Four small wheels let a heavy sewing table be rolled aside for cleaning. We need 80,000 a year.

Measured from the axle's centre:
- The floor is 14 mm below.
- The axle is a fixed 5 mm steel rivet.
- The wheel runs in a fork slot 10 mm wide at its narrowest, closed 17 mm above the axle. The fork's cheeks reach 10 mm below the axle.
- Load on one wheel is up to 460 N, mostly standing still. It rolls a few metres at a time, indoors.
- It neither swivels nor brakes.

The axle height fixes the diameter at 28 mm. That leaves 3 mm under the closed end of the slot and lifts the fork's cheeks 4 mm off the floor. A width of 8 mm gives 1 mm of play on each side.

For short, slow moves a plain bore is enough: 460 / (5 x 8) = 11.5 MPa on the rivet. I drill it 5.3 mm, so enamel and slight misalignment don't bind it.

Grey iron, sand cast, suits a solid little disc. The rim is highest at mid-width and falls 0.2 mm to each face, which lets it draw from both halves of the mould; the corners are rounded. The bore is the only machining. A hard iron rim can mark a soft wooden floor, and I accept that for its price and life.

The part in FreeCAD (millimetres):

```python
"""Caster."""

import FreeCAD as App
import Part
from FreeCAD import Vector

CASTER_D = 28
CASTER_W = 8
AXLE_D = 5

r, h = CASTER_D / 2, CASTER_W / 2

lower = Part.makeCone(r - 0.2, r, h, Vector(0, 0, -h))
upper = Part.makeCone(r, r - 0.2, h)
caster = lower.fuse(upper)

rims = [e for e in caster.Edges if abs(e.CenterOfMass.z) > h - 0.01]
caster = caster.makeFillet(1.5, rims)

axle_hole = Part.makeCylinder((AXLE_D + 0.3) / 2, CASTER_W + 2, Vector(0, 0, -h - 1))
result = caster.cut(axle_hole)

Part.show(result)
```
